- Roof of a small quadcopter: the battery is strapped on top, the video transmitter hangs below.
- Datum: craft centre, x aft, y right, in mm.
- M2 posts: (-18.5, ±11.2), (54.3, ±9.4), (10, ±10). Transmitter, M2: (18.4, ±7.4), (47, 0).
- Action camera base: M2 press nut with a 3.1 knurl at (-19.5, 0).
- Side plates at y ±9.5 to ±11.5: each has a tab 4 long at x -25.2, and a body forward of x -30.6.
- Soft lead guide, neck 7.6 wide, x -30.9 to -23.5, pushed in from the front and retained.
- Soft antenna mount: a wedge on the centreline, 7.2 wide at x 52.9 and 12.2 at x 57.2.
- Two 10 wide straps, near x -4 and x 31, must not creep.
- Propeller discs of radius 44.5 turn just below, about (±46.5, ±62.6).
- Battery and camera press with 7.5 N. 6,000 a year.

Bending is mild. Between the posts at x 10 and x 54.3, 7.5 N at mid-span gives 7.5 x 44.3 / 4 = 83 N mm. Even on the rear waist's narrowest section, with about 17.0 mm of material left, a 1.6 mm plate sees 11 MPa. Glass-epoxy board sheet is ample, and one routing pass cuts everything.

The edge does most of the work. Two waists, each 13 mm long, take the straps and hold them to 3 mm of play. The rear one runs from x 24.5 to 37.5, centred on its strap; at 26 mm long, it would let a 10 mm strap creep 16 mm. The widest point is 29 mm, which stays about 6 mm or more outside the propeller discs in plan.

The front notch is 7.4 mm wide, so it squeezes the guide's neck. It narrows by 0.4 mm a side at the mouth, so the guide snaps in and stays. Two shallow notches beside it take the side plates' bodies, and slots of 4.2 x 2.2 mm take their tabs, with corner reliefs for the cutter. A V at the tail receives the antenna mount. The press nut gets a 3 mm hole for its knurl to bite; the screw holes are 2.2 mm. Four pairs of windows lighten the middle.

The model, in CadQuery:

```python
"""Top plate. The pack's straps go round its two waists, and pass under it."""

import math

import cadquery as cq

TOP_T = 1.6
SIDE_T = 2
CAGE_W = 19  # micro camera standard
SIDES = (-1, 1)
M2_CLEAR = 2.2
PRESS_HOLE = 3
STACK = 10  # half of the 20 x 20 flight stack standard
FRONT_POST, REAR_POST = (-18.5, 11.2), (54.3, 9.4)
ACTION_HOLE = (-19.5, 0)  # action camera base
VTX_HOLES = [(18.4, -7.4), (18.4, 7.4), (47, 0)]
TOP_TAB = -25.2
TAB_L = 4
TAB_PLAY = 0.2
RELIEF_R = 0.5
GUIDE_FRONT = -30.9
GUIDE_BACK = -23.5
GUIDE_NECK = 7.4
GUIDE_BARB = 0.4  # a side, at the mouth of the top plate's notch


def both_sides(half):
    """A half outline of (x, y, radius) and its mirror image."""
    return half + [(x, -y, r) for x, y, r in reversed(half) if y]


def pair(x, y):
    return [(x, side * y) for side in SIDES]


def outline(corners):
    """A closed wire through corners (x, y, radius)."""
    points = [cq.Vector(x, y) for x, y, _ in corners]
    wire = cq.Workplane("XY")
    for i, (_, _, r) in enumerate(corners):
        corner = points[i]
        back = (points[i - 1] - corner).normalized()
        ahead = (points[(i + 1) % len(points)] - corner).normalized()
        half_angle = back.getAngle(ahead) / 2
        trim = r / math.tan(half_angle)
        start, end = corner + back * trim, corner + ahead * trim
        middle = corner + (back + ahead).normalized() * (r / math.sin(half_angle) - r)
        wire = wire.lineTo(start.x, start.y) if i else wire.moveTo(start.x, start.y)
        wire = wire.threePointArc((middle.x, middle.y), (end.x, end.y))
    return wire.close()


def tab_slot(length, width):
    """A slot for a tab, with a relief for the cutter in each corner."""
    return (
        cq.Workplane("XY")
        .rect(length + TAB_PLAY, width + TAB_PLAY)
        .extrude(TOP_T)
        .rarray(length + TAB_PLAY - RELIEF_R, width + TAB_PLAY - RELIEF_R, 2, 2)
        .circle(RELIEF_R)
        .extrude(TOP_T)
    )


def flipped(corners):
    return [(x, -y, r) for x, y, r in corners]


TOP_WINDOWS = [  # the rubber grip pad stuck on top of the plate has the same ones
    [(22.8, 2.3, 0.5), (24, 4.5, 0.5), (42, 4, 0.5), (43.2, 2.3, 0.5)],
    [(11.8, 2, 0.5), (11.8, 4.4, 0.5), (20.5, 3.9, 0.5), (21.3, 2.4, 0.5)]]


def guide_notch(grip=0):
    """One flank of the notch that holds the lead guide, from its floor to its mouth."""
    y = GUIDE_NECK / 2 + grip
    return [(GUIDE_BACK, y, 1), (GUIDE_FRONT + 1.7, y, 1), (GUIDE_FRONT + 1, y - GUIDE_BARB, 0.5), (GUIDE_FRONT, y - GUIDE_BARB, 0.5)]


inner, outer = CAGE_W / 2 - TAB_PLAY, CAGE_W / 2 + SIDE_T + TAB_PLAY
half = [*guide_notch(), (GUIDE_FRONT, inner, 0.3), (-29.7, inner, 0.5), (-29.7, outer, 0.5), (GUIDE_FRONT, outer, 0.3),
        (GUIDE_FRONT, 13.4, 0.6), (-28, 14.6, 2), (-13, 13.4, 2), (-10, 11.9, 2), (3, 11.5, 2), (6, 12.9, 2), (22, 12.7, 2), (24.5, 11, 2), (37.5, 10.3, 2), (40.5, 12.3, 2),
        (57.2, 11.7, 2.6), (57.2, 6.4, 1.5), (52.7, 3.8, 1.5)]
windows = TOP_WINDOWS + [[(-8.3, 2.6, 0.5), (-5, 5.7, 0.8), (-2, 5.7, 0.8), (-0.8, 4.4, 0.8), (5.5, 4.2, 0.5), (5.5, 2.6, 0.5)],
                         [(-14.8, 3, 0.6), (-14.8, 8.7, 0.9), (-12.8, 8.7, 0.9), (-12, 3, 0.6)]]

plate = outline(both_sides(half)).extrude(TOP_T)
for window in windows:
    for w in (window, flipped(window)):
        plate = plate.cut(outline(w).extrude(TOP_T))
for x, y in pair(TOP_TAB, (CAGE_W + SIDE_T) / 2):
    plate = plate.cut(tab_slot(TAB_L, SIDE_T).translate((x, y, 0)))

holes = (
    cq.Workplane("XY")
    .pushPoints(pair(*FRONT_POST) + pair(*REAR_POST) + pair(STACK, STACK) + VTX_HOLES)
    .circle(M2_CLEAR / 2)
    .extrude(TOP_T)
)
action_hole = cq.Workplane("XY").moveTo(*ACTION_HOLE).circle(PRESS_HOLE / 2).extrude(TOP_T)

result = plate.cut(holes).cut(action_hole)
```
